Our robotic mower cuts with small blades that swing freely under a spinning disc. Design one blade.

Its pivot is 54.5 mm from the spindle: a screw with a 6 mm shoulder, 0.9 mm long between the disc's underside and a 10 mm head. The disc's edge is at 67 mm, and the corners of the blade should sweep a circle 160 mm across. It has to fold back when it hits something hard and swing out again by itself at 3000 rpm.

It cuts fine grass every day in the wet. Owners replace it with a screwdriver, and we'd like them to get more than one life out of it. The mower takes three, so the yearly need is 120,000, plus spares.

Daily trimming needs a thin, sharp edge more than a heavy one, so the blade is 0.6 mm sheet. On a 0.9 mm shoulder that leaves 0.3 mm of play, and it swings freely. The steel is 420 stainless, which hardens enough to hold an edge in the wet.

The tip reaches 25 mm from the pivot. With 18 mm of width its corners then sweep √(79.5² + 9²) = 80 mm, and 13 mm stand out beyond the disc. The blade weighs about 2.6 g and pulls outward with 0.0026 × 0.062 × 314² = 16 N, enough to swing it out again and only 4 MPa on the 6.2 mm hole.

Both long edges are ground at 22 degrees, so the owner can turn the blade over and use the second one.

The outline and hole are blanked and pierced in one stroke, which suits 120,000 a year; hardening and grinding follow.

The model, in build123d:

```python
"""Blade."""

import math
from build123d import *

DRAFT = 1
BLADE = (35, 18, 0.6)
BLADE_REACH = 25
BLADE_HOLE = 6.2
BLADE_EDGE = 22
BLADE_LAND = 0.05


def outward(points, closed=True):
    """For each corner of an anticlockwise outline, the way that moves its sides out by 1."""
    flat, n = [Vector(p[0], p[1]) for p in points], len(points)
    sides = [(flat[(i + 1) % n] - flat[i]).normalized().cross(Vector(0, 0, 1)) for i in range(n if closed else n - 1)]
    pairs = zip([sides[-1 if closed else 0], *sides], sides if closed else [*sides, sides[-1]])
    return [(a + b) / (1 + a.dot(b)) for a, b in pairs]


def outline(corners, z=0.0, grow=0.0):
    """A closed wire through corners (x, y, radius) at height z, moved out by grow."""
    if sum(a[0] * b[1] - a[1] * b[0] for a, b in zip(corners, [*corners[1:], corners[0]])) < 0:
        corners = corners[::-1]
    spots, n, runs = [Vector(c[0], c[1], z) + way * grow for c, way in zip(corners, outward(corners))], len(corners), []
    for i, (c, p) in enumerate(zip(corners, spots)):
        a, b = (spots[i - 1] - p).normalized(), (spots[(i + 1) % n] - p).normalized()
        if len(c) < 3 or not c[2]:
            runs.append([p])
            continue
        r, half = max(c[2] + (grow if a.cross(b).Z < 0 else -grow), 0.3), math.acos(a.dot(b)) / 2
        runs.append([p + a * (r / math.tan(half)), p + (a + b).normalized() * (r / math.sin(half) - r), p + b * (r / math.tan(half))])
    edges = []
    for run, after in zip(runs, [*runs[1:], runs[0]]):
        edges += [Edge.make_three_point_arc(*run)] if len(run) == 3 else []
        edges += [Edge.make_line(run[-1], after[0])] if (run[-1] - after[0]).length > 1e-5 else []
    return Wire(edges)


def tiers(corners, levels, at=Plane.XY):
    """A solid of one outline, through levels (z, grow)."""
    return Solid.make_loft([at * outline(corners, z, grow) for z, grow in levels], ruled=True)


def lean(height, draft=DRAFT):
    return abs(height) * math.tan(math.radians(draft))


def block(corners, z0, z1, draft=DRAFT, grow=0.0, at=Plane.XY):
    """The outline at z0, drawn to z1 with draft; a negative draft widens it."""
    return tiers(corners, [(z0, grow), (z1, grow - lean(z1 - z0, draft))], at)


SIDE = Plane.YZ  # its x is Y, its y is Z, and it faces +X

long, wide, t = BLADE
land, bevel = BLADE_LAND, (t - BLADE_LAND) / math.tan(math.radians(BLADE_EDGE))
with BuildPart() as blade:
    with BuildSketch():
        with Locations((BLADE_REACH - long / 2, 0)):
            RectangleRounded(long, wide, t)
        Circle(BLADE_HOLE / 2, mode=Mode.SUBTRACT)
    extrude(amount=t)
    for side in (1, -1):
        add(block([(side * wide / 2, land), (side * wide / 2, t), (side * (wide / 2 - bevel), t)], -long, long, 0, at=SIDE), mode=Mode.SUBTRACT)

result = blade.part
```
